- Intermediate shaft in the sealed, greased gearbox that drives a pool cleaner's track.
- Datum: z along the shaft, from the face of the plate that carries its first bush.
- Two sintered bushes, bore 6 mm: one from z -4 to 2, the other from z 20 to 26. Their flanges face each other at z 2 and z 20 and take the thrust.
- Driven by a brass wheel with an 8 mm bore, at z 3 to 10, 52 mm pitch diameter.
- Drives a 60-tooth brass wheel of module 1, profile shift -0.35, at z 11 to 19.5. Centre distance 36 mm, ratio 5 to 1.
- Peak torque at that wheel is 4 N m, so 133 N at the teeth; 550 rpm, reversing.
- Annual need: 3,000.

A ratio of 5 at 36 mm centres leaves 12 teeth for the pinion. Its root is only 10.2 mm across; as a separate piece on an 8 mm shaft it would have 1.1 mm of wall. So the teeth are hobbed in the shaft itself. A profile shift of +0.35 avoids the undercut that 12 teeth would otherwise have, and matches the wheel's -0.35.

Each pinion tooth is loaded five times as often as a tooth of its wheel. 42CrMo4 hardened to 50 HRC takes that wear.

The wheel's seat is 8.04 mm for a press fit, and the wheel stops against the pinion. The journals are 5.96 mm, which gives 0.04 mm of running play. At the step beside the pinion, about 104 N from both wheels on a 3.2 mm lever bends the journal to 16 MPa.

Shoulders at z 2.2 and 19.8 leave 0.2 mm to each flange. Journals and wheel seat are ground after hardening.

The part in build123d (millimetres):

```python
"""Lay shaft."""

import math
from build123d import *

SECOND_STAGE = (1, 12, 60)
GEAR_SHIFT = 0.35
BACKLASH = 0.08
GEAR_ROOM = 22
LAY_JOURNAL_D, LAY_SEAT_D = 6, 8
FIRST_MESH = (3, 10)
SECOND_MESH = (11, 19.5)
THRUST_Z = 2.2
RUNNING = 0.04
PRESS = 0.04
UP = (Align.CENTER, Align.CENTER, Align.MIN)
SIGNS = (-1, 1)


def polar(radius, degrees):
    return radius * math.cos(math.radians(degrees)), radius * math.sin(math.radians(degrees))


def gear_outline(module, teeth, shift, z):
    """Involute teeth at 20 degrees, with the first one on +x."""
    pitch, pressure = module * teeth / 2, math.radians(20)
    base, tip, root = pitch * math.cos(pressure), pitch + module * (1 + shift), pitch + module * (shift - 1.25)
    at_pitch = (module * (math.pi / 2 + 2 * shift * math.tan(pressure)) - BACKLASH) / (2 * pitch)

    def half_tooth(r):
        angle = math.acos(min(base / r, 1))
        return math.degrees(at_pitch + math.tan(pressure) - pressure - math.tan(angle) + angle)

    start = max(base, root)
    radii = (start, (start + tip) / 2, tip)
    edges = []
    for k in range(teeth):
        middle, following = 360 * k / teeth, 360 * (k + 1) / teeth
        rise, fall = ([polar(r, middle + s * half_tooth(r)) for r in radii] for s in SIGNS)
        gap = polar(root, middle + half_tooth(start)), polar(root, following - half_tooth(start))
        edges += [Edge.make_three_point_arc(*rise), Edge.make_line(rise[-1], fall[-1]), Edge.make_three_point_arc(*fall[::-1])]
        if root < base:
            edges.append(Edge.make_three_point_arc(fall[0], polar(root, (middle + following) / 2), polar(start, following - half_tooth(start))))
        else:
            edges.append(Edge.make_line(*gap))
    return Pos(0, 0, z) * Face(Wire(edges))


def stepped_shaft(steps, edge=0.4):
    """(diameter, from, to) of each step, with both ends chamfered."""
    with BuildPart() as shaft:
        for d, start, end in steps:
            with Locations((0, 0, start)):
                Cylinder(d / 2, end - start, align=UP)
        faces = shaft.faces().sort_by(Axis.Z)
        chamfer(faces[0].edges() + faces[-1].edges(), edge)
    return shaft.part


LAY_PINION = (FIRST_MESH[1], SECOND_MESH[1] + 0.3)
LAY_STEPS = ((LAY_JOURNAL_D - RUNNING, -4, THRUST_Z), (LAY_SEAT_D + PRESS, THRUST_Z, LAY_PINION[0]), (LAY_JOURNAL_D - RUNNING, LAY_PINION[0], GEAR_ROOM + 4))

with BuildPart() as shaft:
    add(stepped_shaft(LAY_STEPS))
    extrude(gear_outline(SECOND_STAGE[0], SECOND_STAGE[1], GEAR_SHIFT, LAY_PINION[0]), amount=LAY_PINION[1] - LAY_PINION[0])

result = shaft.part
```
